Inside a sprayer's barrel sits a fixed rod that does four jobs: it backs the outlet valve's spring, stops its ball, keeps an O-ring on and gives the nozzle cap something to shut against. Lengths count forward from the barrel's end face.

- **Barrel:** bore 4.5 mm over the last 4 mm, then narrowing evenly to 3.8 mm at -39 mm. Liquid must pass along it.
- **Ball:** 3 mm, shut with its centre at -39.3 mm; lift 1.2 mm.
- **Spring:** 3 mm outside, 2.5 mm inside; its front end at -30.5 mm.
- **O-ring:** 6 x 1.2 mm, just behind the end face, sealing in the cap's 7.9 mm bore.
- **Nozzle cap:** a round cup, 3.02 mm across and 1.1 mm deep, with a 0.6 mm orifice in its floor. Two slots through its wall, 0.5 mm wide and as deep as the cup, let the liquid in at a tangent. The floor is at 2.2 mm when shut, 0.4 mm further for mist and 1.6 mm further for jet. For mist, the rod must fill the cup's back.

Up to 6 bar; 2,000,000 a year.

The nose decides the spray, so it comes first: 3 mm across, which leaves 0.02 mm of play in the cup, with a flat end at 2.2 mm that closes the orifice. At mist it still stands 0.7 mm inside the cup. At jet it has left it. The piece is moulded in PP along its axis, so no seam crosses the nose.

Behind the nose, a 7.6 mm head lies on the barrel's end and covers the O-ring. The 4.7 mm plug is tight in the 4.5 mm bore. Four grooves, 1.2 mm wide, pass plug and head. They open 2 mm² in the bore, seven times the orifice. Four flats on the head keep the mould's gate off the cap's bore.

The stem thins from 3.6 to 3 mm toward the rear and leaves at least 0.45 mm all round for the liquid. A shoulder backs the spring. From there a thinner tail, with a tapered end that finds the coil, runs on inside it and stops the ball after 1.2 mm.

The model, in FreeCAD:

```python
"""Spinner. z runs forward along the barrel, whose end face is at z = 12.3 (TIP_L)."""

import FreeCAD as App
import Part
from FreeCAD import Vector

TIGHT = 0.1
BALL_D = 3
BALL_LIFT = 1.2
OUTLET_BALL = -27
VALVE_SPRING = dict(wire=0.25, outer=3, active_coils=8, free_length=8.8, fitted_length=8)
VALVE_SPRING_AT = OUTLET_BALL + 0.83
CAP_AT = 0.7
CAP_FLOOR = 14.2
NOSE_R = 1.5
TIP_PITCH = 1.5
TIP_L = 12.3
PLUG_R = 2.25
PLUG_L = 4
PLUG_HEAD = 0.8
LAND_R = 3.8
GATE_FLAT = 0.5
SHUT = -90

tail, shoulder = OUTLET_BALL + BALL_D / 2 + BALL_LIFT, VALVE_SPRING_AT + VALVE_SPRING["fitted_length"]
seat = CAP_AT + CAP_FLOOR + SHUT / 360 * TIP_PITCH  # the flat nose shuts slots and orifice here
stem, plug, rear, front = NOSE_R + 0.3, PLUG_R + TIGHT, TIP_L - PLUG_L, TIP_L + PLUG_HEAD

# pointed tail that finds the spring and stops the ball, stem, plug, head that keeps the O-ring on, and nose
profile = [(0, tail), (0.5, tail), (1, tail + 1.2), (1.1, shoulder), (NOSE_R, shoulder), (stem, rear), (plug - 0.3, rear), (plug, rear + 1),
           (plug, TIP_L), (LAND_R - 0.05, TIP_L), (LAND_R, front), (NOSE_R, front), (NOSE_R, seat), (0, seat), (0, tail)]
spinner = Part.Face(Part.makePolygon([Vector(r, 0, z) for r, z in profile])).revolve(Vector(0, 0, 0), Vector(0, 0, 1), 360)

# four grooves past the plug and its head, and four flats on the head, one of which takes the gate
groove = Part.makeBox(LAND_R, 1.2, front - rear, Vector(stem + 0.02, -0.6, rear))
grooves = [groove.rotated(Vector(0, 0, 0), Vector(0, 0, 1), angle) for angle in (45, 135, 225, 315)]
outer, inner = LAND_R + 0.5, LAND_R - GATE_FLAT
flats = Part.makeBox(2 * outer, 2 * outer, front - rear, Vector(-outer, -outer, rear)).cut(
    Part.makeBox(2 * inner, 2 * inner, front - rear, Vector(-inner, -inner, rear))
)

result = spinner.cut(grooves).cut(flats).removeSplitter()
Part.show(result)
```
